A field rover carries a 15 inch monitor for demonstrations. It hangs from the top of a round aluminium post, 35 mm across, with one M10 thread in its end. Datum is the centre of the post's top face.

The monitor weighs 4.6 kg. Its back has four M4 threads in a 75 mm square, and the middle of that square must sit 158 mm out from the post and 59 mm below its top. The screen faces away from the post and leans back 23 degrees for a standing reader. Its centre of mass lies 168 mm out.

The rover drives with the monitor on, so count on bumps of 3 g. The M4 screws go in from behind and need room for a key. People handle this piece when they take the monitor off. Five a year.

Bumps load the post with 4.6 x 9.81 x 3 x 0.168 = 23 N m, all through one bolt. A single strip with one bend carries it. I use 5 mm S355, laser-cut and folded, with an inside radius of 8 mm.

The flat arm lies on the post and reaches 131 mm out. From there a leg 120 mm long drops at 23 degrees from upright, which gives the screen its lean. The leg is 100 mm wide, so the 75 mm pattern keeps 12.5 mm to each side edge and to the lower one. The upper holes' centres stay about 24 mm clear of the bend.

Towards the post the arm tapers to 40 mm at its end. Beside the 10.5 mm bolt hole about 41 mm of width remain, and 23 N m gives about 130 MPa there. S235 would hold, but S355 leaves more for a careless knock. Tumbling takes the edges off for hands.

The part in build123d (millimetres):

```python
"""Monitor bracket."""

from functools import cache
from math import cos, radians, sin
from build123d import *

MONITOR_TILT = 23
VESA = 75
BRACKET_T, BRACKET_W, BRACKET_REACH, BRACKET_LEG, BRACKET_VESA = 5, 100, 131, 120, 70
FORE = (0, -1, 0)
BOTH, MIDDLE, CUT = (-1, 1), [(0, 0)], Mode.SUBTRACT


def slab(points, z0, z1, corner=0, plane=Plane.XY, mode=Mode.ADD):
    with BuildSketch(plane.offset(z0)) as outline:
        Polygon(*points, align=None)
        if corner:
            fillet(outline.vertices(), corner)
    extrude(outline.sketch, z1 - z0, dir=plane.z_dir, mode=mode)


def boss(d, z0, z1, points=MIDDLE, plane=Plane.XY, mode=Mode.ADD):
    with BuildSketch(plane.offset(z0)) as outline:
        with Locations(*points):
            Circle(d / 2)
    extrude(outline.sketch, z1 - z0, dir=plane.z_dir, mode=mode)


def holes(d, z0, z1, points=MIDDLE, plane=Plane.XY):
    boss(d, z0, z1, points, plane, CUT)


def fold(line, thickness, radius, z0, z1, plane=Plane.XY):
    """Bent sheet that lies to the left of the line, with that inside radius at each bend."""
    line = [Vector(*p) for p in line]
    ways = [(b - a).normalized() for a, b in zip(line, line[1:])]
    lefts = [Vector(-w.Y, w.X) for w in [ways[0], *ways, ways[-1]]]
    other = [p + (a + b) * (thickness / (1 + a.dot(b))) for p, a, b in zip(line, lefts, lefts[1:])]
    with BuildSketch(plane.offset(z0)) as section:
        Polygon(*[(p.X, p.Y) for p in line + other[::-1]], align=None)
        for k in range(1, len(line) - 1):
            inside, outside = (other[k], line[k]) if ways[k - 1].cross(ways[k]).Z > 0 else (line[k], other[k])
            fillet(section.vertices().sort_by_distance(outside)[0], radius + thickness)
            fillet(section.vertices().sort_by_distance(inside)[0], radius)
    extrude(section.sketch, z1 - z0, dir=plane.z_dir)


VESA_PLANE = Plane((-BRACKET_REACH - BRACKET_VESA * sin(radians(MONITOR_TILT)), 0, BRACKET_T - BRACKET_VESA * cos(radians(MONITOR_TILT))),
                   x_dir=FORE, z_dir=(-cos(radians(MONITOR_TILT)), 0, sin(radians(MONITOR_TILT))))
VESA_HOLES = [(x * VESA / 2, y * VESA / 2) for x in BOTH for y in BOTH]


@cache
def make_monitor_bracket():
    tilt = radians(MONITOR_TILT)
    with BuildPart() as bracket:
        fold([(25, BRACKET_T), (-BRACKET_REACH, BRACKET_T), (-BRACKET_REACH - BRACKET_LEG * sin(tilt), BRACKET_T - BRACKET_LEG * cos(tilt))], BRACKET_T, 8, -BRACKET_W / 2, BRACKET_W / 2, Plane.XZ)
        for s in BOTH:
            slab([(25, s * 20), (25, s * BRACKET_W / 2), (30 - BRACKET_REACH, s * BRACKET_W / 2)], 0, BRACKET_T, mode=CUT)
        holes(10.5, 0, BRACKET_T)
        holes(4.5, -BRACKET_T, 0, VESA_HOLES, VESA_PLANE)
    return bracket.part


result = make_monitor_bracket()
```
